When a cabinet drawer shuts, four devices behind it act on one target at its rear: this piece. Each cabinet has six drawers, so 1,200 are needed a year.

Datum: the damper's axis; distances run level, toward the cabinet's middle.
- Damper: 12 mm nose at 0. It stops a 37 kg drawer.
- Pot magnet: 25 mm across at 29 mm, pull 40 N.
- Inductive sensor: M12 at 54 mm, range 2 mm on steel, set to a 1.2 mm gap.
- Interlock finger at 80 mm. It has an M4 stud 4.5 mm long and a 10 mm hexagon, and travels with the drawer.
- The target lies on the drawer's rear wall, 3 mm aluminium, flat from 15 mm below the datum to 14 mm above it. The wall has 4.5 mm holes 14 mm to each side and 7 mm above and below.
- Away from the middle there is room for 28 mm.
- Workshop air with coolant mist.

Magnet and sensor both need steel, which the aluminium drawer can't offer. One flat plate serves all four devices, so damper, magnet and sensor are all set to one face.

It is laser cut from 5 mm S235, 114 x 27 mm. The height covers the 25 mm magnet and stays on the wall's flat part. The length runs from 23 mm outside the damper to 91 mm inside, past the finger's hexagon.

Four M4 threads surround the damper, so the blow goes into the wall between the screws. M4 x 8 screws come from inside the drawer, through 3 mm of wall. The 5 mm that remain equal the plate's thickness, so no screw end stands out toward damper or magnet. A fifth M4 thread takes the finger.

The threads are drilled and tapped in a jig. Zinc plating keeps rust off and leaves the steel magnetic.

CAD program (build123d, mm):

```python
"""Strike plate. Steel for the magnet to hold and the sensor to see; it carries the interlock's finger.

The origin lies on the damper's axis, on the face toward the drawer's wall; X points away from the cabinet's middle, so the brief's distances are negative here.
"""

from dataclasses import dataclass
from build123d import *

PITCH = {2.5: 0.45, 3: 0.5, 4: 0.7, 5: 0.8, 6: 1, 8: 1.25, 10: 1.5, 12: 1.75}  # ISO 261, coarse


@dataclass(frozen=True)
class Holes:
    """Like holes, drilled into a face whose normal points out of the piece."""

    face: Plane
    spots: list
    d: float
    depth: float
    thread: float = 0  # size of the tap
    tapped: float = 0  # its depth
    sink: float = 0  # diameter of a countersink
    reamed: bool = False

    def places(self, lift=0):
        return [self.face.location * Pos(x, y, lift) for x, y in self.spots]


def tapped(face, spots, size, length, pitch=None):
    """Threads that are whole over the length: the tap goes two pitches further, the drill four."""
    pitch = pitch or PITCH[size]
    return Holes(face, spots, round(size - pitch, 2), length + 4 * pitch, size, length + 2 * pitch)


def grid_of(xs, ys):
    return [(x, y) for y in ys for x in xs]


def turned(outline, at=Plane.XY):
    """The solid that an outline of (radius, height) sweeps about the plane's normal."""
    with BuildPart() as solid:
        with BuildSketch(Plane.XZ):
            with BuildLine():
                Polyline(*outline, close=True)
            make_face()
        revolve(axis=Axis.Z)
    return at.location * solid.part


def drills(*patterns):
    """The solids that these hole patterns take away."""
    tools = []
    for h in patterns:
        if h.thread:
            mouth = [(h.thread / 2, 0), (h.thread / 2, -h.tapped), (h.d / 2, -h.tapped)]
        elif h.sink:
            mouth = [(h.sink / 2, 0), (h.d / 2, (h.d - h.sink) / 2)]
        else:
            mouth = [(h.d / 2, 0)]
        tool = turned([(0, 0), *mouth, (h.d / 2, -h.depth), (0, -h.depth)])
        tools += [place * tool for place in h.places()]
    return tools


def top(z):
    return Plane.XY.offset(z)


STRIKE_X = 214
STRIKE_SCREWS = grid_of((-14, 14), (-7, 7))
STRIP_T = 5
LOCK_X = 134
FINGER_AT = (LOCK_X - STRIKE_X, 0)
STRIKE_THREADS = tapped(top(STRIP_T), [*STRIKE_SCREWS, FINGER_AT], 4, STRIP_T)

with BuildPart() as strike:
    with BuildSketch():
        with Locations((-34, 0)):
            RectangleRounded(114, 27, 2)
    extrude(amount=STRIP_T)
    add(drills(STRIKE_THREADS), mode=Mode.SUBTRACT)

result = strike.part
```
